Between the skirt and the torso of an indoor kiosk robot, four posts, two cable looms and a stream of cooling air rise in the open. They need a round white cover.

Requirements, from the column's axis and the top of the lower plate:
- The four posts are 20 mm square and stand at (±55, ±55). Their corners reach 91.4 out. They carry the torso; the cover carries none of it.
- It stands on the lower plate. The ring above rests on it at 266, and is clamped to the posts only afterwards.
- A deck and a bowl surround it, each with a round hole of 200.6 mm.
- It must come out of its place without tools once the ring is lifted.
- Ten a year.

Nothing here needs more than a tube, so I look for one to buy. PVC pipe of 200 mm outside diameter and 2.5 mm wall has 0.3 mm all round in the 200.6 mm holes, but only at its nominal size. Inside it leaves 97.5 mm of radius, 6 mm more than the posts' corners.

Such pipe is sold with a mean diameter of 200.0 to 200.6 mm, and paint adds about 0.1 mm, so the largest comes to 200.7 mm and jams in holes of 200.6 mm. I therefore ask the designers of deck and bowl to open their holes to 202 mm, which leaves at least 0.6 mm all round. A pipe this thin may also be a little oval, but a hand presses it round as it goes in.

It is sawn square to 266 mm and painted white. There are no holes or fixings: the plate below and the ring above trap it, and deck and bowl keep it central to within 1 mm, so it stays 5 mm clear of the posts. Because the ring is clamped after the tube is in place, a small error in the sawn length only shifts the ring a little. A rolled sheet would need a seam, and that would show.

CAD program (build123d, mm):

```python
"""Waist."""

from build123d import *

DECK_Z = 254
WAIST_D, WAIST_WALL = 200, 2.5  # nominal; up to 200.7 with paint, for holes of 202 in deck and bowl
DECK_SPACER = 15
FRAME_TOP = DECK_Z - DECK_SPACER
TORSO_Z = 505
FOOT = (Align.CENTER, Align.CENTER, Align.MIN)
ADD = Mode.ADD
CUT = Mode.SUBTRACT


def rod(d, z0, z1, at=((0, 0),), mode=ADD):
    with Locations(*[(x, y, z0) for x, y in at]):
        Cylinder(d / 2, z1 - z0, align=FOOT, mode=mode)


with BuildPart() as waist:
    rod(WAIST_D, 0, TORSO_Z - FRAME_TOP)
    rod(WAIST_D - 2 * WAIST_WALL, 0, TORSO_Z - FRAME_TOP, mode=CUT)

result = waist.part
```
